Inside a robot's base, two braided cable looms of 15 mm lie on the floor of a ring-shaped room and roll along it as the robot swivels. The cast iron floor would wear the braid. Design the lining for that floor.

All sizes are from the swivel axis. The room runs from radius 71 to 147, with 6 mm fillets at both walls. The looms lie at radius 124. Each is clamped on a round pad of 42 mm, at radius 124, at 145° and 208°; the pads stand 2 mm above the floor. The looms roll over the long way round between the pads. Drain holes of 6.6 mm are at radius 115, at 0°, 90°, 180° and 270°, and must stay open. The floor can be tapped. Expect dust and some condensation; 1,000 a year.

Acetal slides well against braid and takes up little water, so the lining is a flat sheet of it, laser-cut with no tooling. It is 2 mm thick, which brings its top level with the clamp pads. The clamps hold a loom 3.5 mm above the pads, so it comes down onto the sheet from above and not against its end.

The shape is a part of a ring from radius 78 to 140. Both rims stop 7 mm from the walls, clear of the 6 mm fillets, so the sheet lies flat. It runs from −138° to 131° and ends about 9 mm short of each pad.

Four M4 button screws hold it at radius 85. The looms' inner side is at 116.5, so they never touch the heads. Three of the drains lie under the sheet, and each gets a 9 mm hole over its 6.6 mm one, which leaves room for error in placing. The fourth lies between the pads, where there is no sheet.

The model, in CadQuery:

```python
"""Glide sheet. The origin is on the swivel axis at the underside of the base; the floor is at z = 12."""

import math
import cadquery as cq

CLEAR = {2.5: 2.9, 3: 3.4, 4: 4.5, 5: 5.5, 6: 6.6, 8: 9, 10: 11, 12: 13.5, 16: 18}
MIDDLE = (0, 0)


def polar(r, angle, centre=MIDDLE):
    return centre[0] + r * math.cos(math.radians(angle)), centre[1] + r * math.sin(math.radians(angle))


def circle(d, count, centre=MIDDLE, first=0):
    return [polar(d / 2, first + 360 * k / count, centre) for k in range(count)]


def rim(r, a0, a1, count):
    """(start, middle, end) of each arc of a rim; short flats join the arcs to each other and to the ends."""
    half = (a1 - a0) / count / 2
    arcs = []
    for k in range(count):
        angle = a0 + (2 * k + 1) * half
        flat = 0.1 if k in (0, count - 1) else 0.05
        arc_r = r - flat / math.tan(math.radians(half))
        centre = polar((r - arc_r) / math.cos(math.radians(half)), angle)
        arcs.append(tuple(polar(arc_r, a, centre) for a in (angle - half, angle, angle + half)))
    return arcs


DRAIN_SPOTS = circle(230, 4)  # of the drains in the base's floor
DRUM_R = 157
DRUM_WALL = 8
BASE_FLOOR = 12
TOWER_R = 71
DRUM_ROOM_R = DRUM_R - DRUM_WALL - 2
GLIDE_T = 2
GLIDE_ANGLES = (-138, 131)
GLIDE_R = (TOWER_R + 7, DRUM_ROOM_R - 7)
GLIDE_TAPS = [polar(TOWER_R + 14, angle) for angle in (-130, -45, 45, 123)]

inner, outer = (rim(r, *GLIDE_ANGLES, 3) for r in GLIDE_R)

profile = cq.Workplane("XY", origin=(0, 0, BASE_FLOOR)).moveTo(*polar(GLIDE_R[1], GLIDE_ANGLES[0]))
for start, middle, end in outer:
    profile = profile.lineTo(*start).threePointArc(middle, end)
profile = profile.lineTo(*polar(GLIDE_R[1], GLIDE_ANGLES[1])).lineTo(*polar(GLIDE_R[0], GLIDE_ANGLES[1]))
for start, middle, end in reversed(inner):
    profile = profile.lineTo(*end).threePointArc(middle, start)
profile = profile.lineTo(*polar(GLIDE_R[0], GLIDE_ANGLES[0])).close()

sheet = profile.extrude(GLIDE_T)

# glide sheet screws
sheet = sheet.faces(">Z").workplane(origin=(0, 0, 0)).pushPoints(GLIDE_TAPS).hole(CLEAR[4])

# drains
sheet = (
    sheet.faces(">Z")
    .workplane(origin=(0, 0, 0))
    .pushPoints([spot for spot in DRAIN_SPOTS if spot[0] > -1])
    .hole(CLEAR[8])
)

result = sheet
```
